Please design the slide that holds a mobile robot's drive wheel and lets it move 12 mm up and down. We need 400 a year.

Datum: the wheel's axis at mid travel, and the plane of the guide rods, square to that axis.
- Two upright 12 mm rods stand 52 ahead of and behind the axis. Each takes two ball bushes, 21 outside, 30 long, good for 410 N. Rubber stops on the rods lie 11.35 and 105.35 above the axis.
- A 29 mm spring round each rod presses down on the part with 63 N.
- The fixed axle is 17 thick. It has a flat 28 long, centred on the rod plane, 7 below the axis. A clamp plate with two M6 screws, 30 apart, pulls up on the flat.
- An 84 mm brake sits concentric with the axle, its face 14 outboard. It has six M4 threads on a 60 circle.

The wheel's middle is 54 outboard. It brings up to 197 N upward, and 171 N fore and aft at the floor, 70 below the axis.

The stops are 94 apart and the travel takes 24, so the bar along the rods is 70 tall. The axle's flat and the brake's face set the thickness at 28.

Traction acts 128 below the middle of the bushes: 171 × 0.128 = 22 N m. With bush centres 40 apart on two rods, that is 275 N a bush. With its share of the thrust and the wheel's overhang it comes to about 363 N, under 410.

It is milled from 6061-T6, with both rod bores cut in one set-up so that the bushes run parallel. The wall round them is 3.5 at its thinnest.

A fork open at the bottom takes the axle. Its leg ends 6.5 below the axis, so the clamp meets the flat first and keeps a gap of 0.5. Only three of the brake's threads lie above the axle, where there is metal. Their countersunk holes also centre the brake. A 56 × 36 window removes about 150 g.

The model, in CadQuery:

```python
"""Carrier."""

import math

import cadquery as cq

FLOOR_T = 6.35
CLEAR = {3: 3.4, 4: 4.5, 5: 5.5, 6: 6.6, 8: 9}  # clearance holes
SINK = {3: 6.8, 4: 9}  # countersinks
PITCH = {3: 0.5, 4: 0.7, 5: 0.8, 6: 1, 8: 1.25}
FLOOR_Z = 70
FLOOR_TOP = FLOOR_Z + FLOOR_T
WHEEL_D = 140
TRAVEL = 12
AXLE_Z = WHEEL_D / 2
BRAKE_PCD = 60
AXLE_D = 17
AXLE_FLAT = 7
ROD_Y = 52
BUSH_D = 21
BUFFER_T = 5
CARRIER_T, CARRIER_W, CARRIER_H, CARRIER_LEG = 28, 132, 70, 66
CARRIER_WINDOW = (56, 36)
CARRIER_LOW = FLOOR_TOP + BUFFER_T + TRAVEL - AXLE_Z
CLAMP_HOLES = 30
CLAMP_GAP = 0.5
BRAKE_HOLES = [
    (BRAKE_PCD / 2 * math.cos(math.radians(a)), BRAKE_PCD / 2 * math.sin(math.radians(a)))
    for a in range(0, 360, 60)
]
BRAKE_SCREWS = [p for p in BRAKE_HOLES if p[0] < 0]  # the three above the axle


def tap_depths(m):
    """Depths of a blind thread and of its core hole."""
    return 2.5 * m, 2.5 * m + 3 * PITCH[m]


def tapped_hole(m):
    """The room of a blind tapped hole that goes up from z = 0."""
    thread, core = tap_depths(m)
    r = round(m - PITCH[m] + 0.01, 1) / 2
    return (
        cq.Workplane("XZ")
        .polyline([(0, 0), (m / 2, 0), (m / 2, thread), (r, thread), (r, core), (0, core + 0.6 * r)])
        .close()
        .revolve(360, (0, 0, 0), (0, 1, 0))
    )


def carrier_body():
    """A bar for the two rods, and a leg whose fork takes the axle."""
    leg, bar, low, top = CARRIER_LEG / 2, CARRIER_W / 2, CLAMP_GAP - AXLE_FLAT, CARRIER_LOW + CARRIER_H
    inner_corners = cq.selectors.BoxSelector(
        (-1, -leg - 1, CARRIER_LOW - 1), (1, leg + 1, CARRIER_LOW + 1)
    )
    body = (
        cq.Workplane("YZ")
        .polyline([
            (leg, low), (leg, CARRIER_LOW), (bar, CARRIER_LOW), (bar, top),
            (-bar, top), (-bar, CARRIER_LOW), (-leg, CARRIER_LOW), (-leg, low),
        ])
        .close()
        .extrude(CARRIER_T / 2, both=True)
        .edges(inner_corners).fillet(7)
        .edges("|X and (<Y or >Y)").fillet(2)
        .edges("|X and <Z").fillet(1)
    )
    fork = (
        cq.Workplane("YZ", origin=(0, 0, -AXLE_D / 2))
        .slot2D(2 * AXLE_D, AXLE_D, 90)
        .extrude(CARRIER_T, both=True)
    )
    window = (
        cq.Workplane("XY")
        .box(2 * CARRIER_T, *CARRIER_WINDOW)
        .edges("|X").fillet(8)
        .translate((0, 0, CARRIER_LOW + CARRIER_H / 2))
    )
    return body.cut(fork).cut(window)


bar_top = cq.Workplane("XY", origin=(0, 0, CARRIER_LOW + CARRIER_H))
bar_bottom = cq.Workplane(cq.Plane((0, 0, CARRIER_LOW), (1, 0, 0), (0, 0, -1)))
brake_side = cq.Workplane(cq.Plane((-CARRIER_T / 2, 0, 0), (0, 0, -1), (-1, 0, 0)))

part = (
    carrier_body()
    .copyWorkplane(bar_top)
    .pushPoints([(0, -ROD_Y), (0, ROD_Y)])
    .cskHole(BUSH_D, BUSH_D + 0.8, 90, depth=CARRIER_H / 2 + 1)
    .copyWorkplane(bar_bottom)
    .pushPoints([(0, -ROD_Y), (0, ROD_Y)])
    .cskHole(BUSH_D, BUSH_D + 0.8, 90, depth=CARRIER_H / 2 + 1)
    .copyWorkplane(brake_side)
    .pushPoints(BRAKE_SCREWS)
    .cskHole(CLEAR[4], SINK[4], 90)  # the sunk heads centre the brake
)
for y in (-CLAMP_HOLES / 2, CLAMP_HOLES / 2):
    part = part.cut(tapped_hole(6).translate((0, y, CLAMP_GAP - AXLE_FLAT)))

result = part
```
